- The visible rod of an actuator: joins the drive nut inside to the fork outside. 20,000 needed each year.
- Nut and fork both have male M22 x 1.5 threads; the nut's spigot is 30 mm long, the fork's 12. Their shoulders stand 202.3 mm apart.
- Each is screwed home, then turned back by less than half a turn to line up its lock pin.
- Lock pins, 3 mm: one parallel to the axis, 12.1 mm off it, 4 mm proud of the nut's shoulder; one across the fork's thread, 7 mm from its shoulder. Both lie in one plane.
- Slides in a plastic bush of 25.3 mm bore and a 25 x 2 O-ring.
- A 20 mm stop on the screw's tip slides inside.
- 6,000 N push, 4,000 N pull, along the axis. Wiped and splashed.
- Light: the actuator is held in one hand.

Bush and stop leave a tube of 25 mm outside and a little over 20 inside. Drawn 6061-T6 with a 2.3 mm wall has a 20.4 mm bore and needs no boring. It is sawn, faced and threaded at both ends, then polished for the seal and for cleaning.

The M22 threads leave 1.5 mm of wall. The weakest section is at the fork's pin, where two slots cross the thread: 110.7 - 9.3 = 101 mm², so 6,000 N gives 59 MPa.

The length is 201.5 mm, which leaves 0.4 mm at each shoulder for turning back. The slots are 3.1 mm wide but 4.2 long, so the pin fits wherever the half turn ends, and the threads carry the thrust, not the pin. Slots on both sides mean that a match comes every half turn.

At the nut's end two open notches, 5 mm deep, take the other pin. The thread starts beyond them, so it stays whole.

Bare, the fork's thread would let splashes in: its slots lie outside the O-ring, and less than two turns of thread part them from the bore. So the thread is coated all round with thread sealant as it is screwed in, and the fork is turned back and pinned before the sealant sets. This end also goes through the O-ring at assembly, and sharp outer edges on the slots could cut it: they are rounded by 0.3 mm before the tube is polished.

The part in build123d (millimetres):

```python
"""Rod tube. z runs along it from its end at the nut, which stands 0.4 mm off the nut's shoulder."""

from build123d import *

STROKE = 150
CLOSED = STROKE + 175  # between the actuator's two mounting pins, with the rod run in
OFF_LIMIT = 1.8
FRONT_PIN = CLOSED + OFF_LIMIT
OVERRUN = 3  # from each limit to the tip stop
HEAD_FRONT = 37
FRONT_BASE = 24
PLUG_L, CROSS_PIN_BACK = 12, 7  # the clevis's thread goes in with thread sealant, as the slots open it to splashes
EDGE = 0.5  # usual chamfer
BEARING_X = HEAD_FRONT
BEARING_W = 15.9
SCREW_X = BEARING_X + BEARING_W  # its shoulder
SEAT_END = 22.8
ROD_D = 25
ROD_WALL = 2.3
ROD_THREAD = 22
RUN_OUT = 2.5
NUT_X = SCREW_X + SEAT_END + OVERRUN + OFF_LIMIT
NUT_L = 50
NUT_HEAD = 20
TURNED_BACK = 0.4
LOCK_SLOT_W = 3.1
LOCK_SLOT_L = 4.2
LOCK_SLOT_R = 0.3  # on the outer edges of the clevis's slots, which go through the O-ring at assembly
NOTCH_L = 5
ROD_X = NUT_X + NUT_HEAD + TURNED_BACK
ROD_L = FRONT_PIN - FRONT_BASE - TURNED_BACK - ROD_X
ROD_ENDS = [(NOTCH_L, NUT_L - NUT_HEAD + 1), (RUN_OUT, PLUG_L + 1)]  # depths of counterbore and thread, at the nut and at the clevis


def turned(profile):
    """An outline of (radius, z), revolved about z."""
    with BuildPart() as body:
        with BuildSketch(Plane.XZ):
            Polygon(*profile, align=None)
        revolve(axis=Axis.Z)
    return body.part


LOCK_SLOT_Z = ROD_L + TURNED_BACK - CROSS_PIN_BACK

outer, bore, thread, mouth = ROD_D / 2, ROD_D / 2 - ROD_WALL, ROD_THREAD / 2, ROD_THREAD / 2 + 0.1
rear, front = ([(outer, EDGE), (outer - EDGE, 0), (mouth, 0), (mouth, plain), (thread, plain), (thread, deep), (bore, deep)] for plain, deep in ROD_ENDS)
with BuildPart() as rod:
    add(turned(rear + [(r, ROD_L - z) for r, z in reversed(front)]))
    with BuildSketch(Plane.XZ):  # notches for the nut's pin and slots for the clevis's, all in one plane
        SlotOverall(2 * NOTCH_L, LOCK_SLOT_W, rotation=90)
        with Locations((0, LOCK_SLOT_Z)):
            SlotOverall(LOCK_SLOT_L, LOCK_SLOT_W, rotation=90)
    extrude(amount=ROD_D, both=True, mode=Mode.SUBTRACT)
    fillet([e for e in rod.edges() if abs(e.center().Y) > outer - 0.2 and abs(e.center().Z - LOCK_SLOT_Z) < LOCK_SLOT_L], LOCK_SLOT_R)

result = rod.part
```
